Small gearmotors drive the slides and adjusters of a fibre splicer. Each is held by its front face above a flat metal base. There are five in each of 8,000 splicers a year, so 40,000 brackets.

Origin: the shaft's axis at the motor's front face.
- The base lies 7.2 mm below the axis. It has two M2 threads, 9.5 mm to either side and 6.3 mm behind the face.
- The motor is 12 mm wide and 10 mm high, with a 4 mm boss, 0.7 mm high, round the shaft and two M1.6 threads 4.5 mm to either side.
- Turning parts on the shaft begin 3.2 mm in front of the face, so bracket and M1.6 screw heads (1.6 mm high) must end before that.
- Thrust along the shaft: up to 15 N, either way.

At 40,000 a year a folded sheet is the natural answer: one T-shaped blank, pierced in the same stroke, with one bend. I use 0.91 mm stainless 304. The upright is 15 mm wide and ends 4.8 mm above the axis. Its 4.1 mm hole centres the motor on its boss.

The foot runs back under the motor and widens to 25 mm, so both M2 screws stand beside the motor, where a key reaches them from above. Sheet and M1.6 heads together reach 2.5 mm in front of the face, 0.7 mm short of the turning parts.

The 15 N thrust acts about 6.7 mm above the middle of the foot: 101 N·mm. Where the foot is only 15 mm wide its section modulus is 2.1 mm³, so the stress is 49 MPa, well below the yield of about 200 MPa. The bend's inside radius equals the thickness, and all holes lie clear of it.

The model, in CadQuery:

```python
"""Motor bracket. About the middle of the motor's face, the shaft along z."""

import cadquery as cq

SIDES = (1, -1)
DRIVE_H = 7.2
BRACKET_T, BRACKET_HOLES, MOTOR_HOLES = 0.91, (9.5, 6.3), 4.5

BRACKET_UP, BRACKET_FOOT = (15, 12), (25, 10)

t = BRACKET_T
bracket = (
    cq.Workplane("YZ")
    .moveTo(-DRIVE_H, -BRACKET_FOOT[1])
    .lineTo(-DRIVE_H, -t)
    .tangentArcPoint((2 * t - DRIVE_H, t), relative=False)
    .lineTo(BRACKET_UP[1] - DRIVE_H, t)
    .lineTo(BRACKET_UP[1] - DRIVE_H, 0)
    .lineTo(2 * t - DRIVE_H, 0)
    .tangentArcPoint((t - DRIVE_H, -t), relative=False)
    .lineTo(t - DRIVE_H, -BRACKET_FOOT[1])
    .close()
    .extrude(BRACKET_UP[0] / 2, both=True)
)

foot = (
    cq.Workplane("XZ", origin=(0, -DRIVE_H, 0))
    .center(0, (-BRACKET_FOOT[1] - 2.6) / 2)
    .rect(BRACKET_FOOT[0], BRACKET_FOOT[1] - 2.6)
    .extrude(-t)
    .edges("|Y")
    .fillet(1)
)
bracket = bracket.union(foot)

motor_holes = (
    cq.Workplane("XY")
    .circle(4.1 / 2)
    .extrude(t)
    .pushPoints([(s * MOTOR_HOLES, 0) for s in SIDES])
    .circle(1.8 / 2)
    .extrude(t)
)
foot_holes = (
    cq.Workplane("XZ", origin=(0, -DRIVE_H, 0))
    .pushPoints([(s * BRACKET_HOLES[0], -BRACKET_HOLES[1]) for s in SIDES])
    .circle(2.3 / 2)
    .extrude(-t)
)

result = bracket.cut(motor_holes).cut(foot_holes)
```
